This is the soft face that a small nitrogen check valve closes on, in the purge port of a wafer pod. It lies in a recess of the valve body 27 mm across and 1.5 deep, with a 26 mm chamber behind it and, once assembled, a retaining rim open to 25.6 in front; from the chamber side a flat poppet lands on it with a ring 19.7 inside and 20.5 outside, concentric with the recess, pressed by only 0.06 N. Up to 6.5 l/min must pass with hardly any loss, the part sees clean nitrogen with traces of process gas, and we use 80,000 a year.

With only 0.06 N to close the valve, the seat has to be soft and flat, and traces of process gas call for a resistant rubber. I choose FKM. A plain washer has no feature that needs a mould, so it is die-cut from 1.5 sheet, the depth of the recess.

The outside is 27.3, slightly over the recess, so the washer stays put until the rim is closed over it and gas cannot pass round its edge.

The 18 hole leaves 0.85 of rubber inside the poppet's ring, enough for some sideways play. Its area is 254 mm², so 6.5 l/min passes at 0.43 m/s and loses next to nothing.

Both faces are alike, so it cannot be fitted the wrong way up.

The part in CadQuery (millimetres):

```python
"""Valve seat. Rubber washer that the poppet seals on"""

import cadquery as cq

SEAT_D = 27
SEAT_T = 1.5
GAS_D = 18
SEAT_FIT = 0.3

result = (
    cq.Workplane("XY")
    .circle((SEAT_D + SEAT_FIT) / 2)
    .circle(GAS_D / 2)
    .extrude(SEAT_T)
)
```
